Where the cable leaves the motor, something soft must close the opening and take any tug before it reaches the soldered cores.

The cable is round, 6 mm, with a PVC jacket. It runs parallel to the motor's flat side, its centre 3.6 mm above it. A rigid cover comes down over it from above. The cover's front wall is 1.4 mm thick and has an arched opening, 8.2 mm wide at the flat and 7 mm high, with 3.4 mm radii at the top and sides that lean in by 3°. Behind it, from 1.6 to 3.4 mm from its outer face, is a space at least 11.2 mm wide at the flat and 7.2 mm high. In front of the wall there is free room.

No 1 mm wire may pass. Temperatures run from -20 °C up to those of a warm motor body. We need 20,000 a year.

TPU is moulded straight onto the jacket, so that it bonds there and a pull cannot draw the cable through it. Threading on a loose grommet would leave that to friction.

The shape is a neck between two lips, each 1.6 mm long. The neck is 0.2 mm longer than the wall is thick, so that the lips pass down on either side of it. At 8.6 mm wide and 7.2 high it is 0.2 mm larger than the opening on each side and above, so the cover squeezes it tight as it comes down. Its sides lean by the same 3° and its top has the same 3.4 mm radii.

The lips are 11 mm wide and overlap the opening by about 1.4 mm a side at the flat. The inner one bears on the back of the wall when the cable is pulled, the outer one on its front when it is pushed. Both stand flat on the motor's side. Over the 6 mm cable 0.6 mm of material remains. The outer lip's front edge is rounded by 0.4 mm.

The model, in build123d:

```python
"""Grommet: two lips and a neck, moulded on the cable's jacket. The inner lip passes a pull to the cover.

x = 0 is the outer face of the cover's front wall, and x runs inward; z = 0 is the motor's flat side.
"""

import math
from build123d import *

SHUT_OFF = 3  # lean of the neck's sides, the same as in the cover's opening
COVER_DRAFT = 1.5
GROMMET_W = 11
GROMMET_H = 7.2
GROMMET_LIP = 1.6
GROMMET_CORNER_R = 1.5
GROMMET_NECK = 1.6
GROMMET_NECK_W = 8.6
GROMMET_CROWN_R = 3.4
CABLE_D = 6


def slope(degrees):
    return math.tan(math.radians(degrees))


def outline(corners):
    """The sketch inside a list of corners, each rounded by its radius."""
    with BuildSketch() as sketch:
        with BuildLine():
            Polyline(*[corner[:2] for corner in corners], close=True)
        make_face()
        for x, y, radius in (corner for corner in corners if len(corner) == 3):
            fillet(sketch.vertices().sort_by_distance((x, y, 0))[0], radius)
    return sketch.sketch


def arch(width, height, radius, foot=0, lean=COVER_DRAFT):
    """A section of the grommet; its sides lean in."""
    top = width / 2 - (height - foot) * slope(lean)
    return outline([(-width / 2, foot), (width / 2, foot), (top, height, radius), (-top, height, radius)])


with BuildPart() as grommet:
    extrude(Plane.YZ.offset(-GROMMET_LIP) * arch(GROMMET_W, GROMMET_H, GROMMET_CORNER_R), amount=GROMMET_LIP)
    fillet(grommet.faces().sort_by(Axis.X)[0].edges().filter_by_position(Axis.Z, 0.1, GROMMET_H), 0.4)
    extrude(Plane.YZ * arch(GROMMET_NECK_W, GROMMET_H, GROMMET_CROWN_R, lean=SHUT_OFF), amount=GROMMET_NECK)
    extrude(Plane.YZ.offset(GROMMET_NECK) * arch(GROMMET_W, GROMMET_H, GROMMET_CROWN_R), amount=GROMMET_LIP)
    with Locations(Plane.YZ), Locations((0, GROMMET_H / 2)):
        Hole(CABLE_D / 2)

result = grommet.part
```
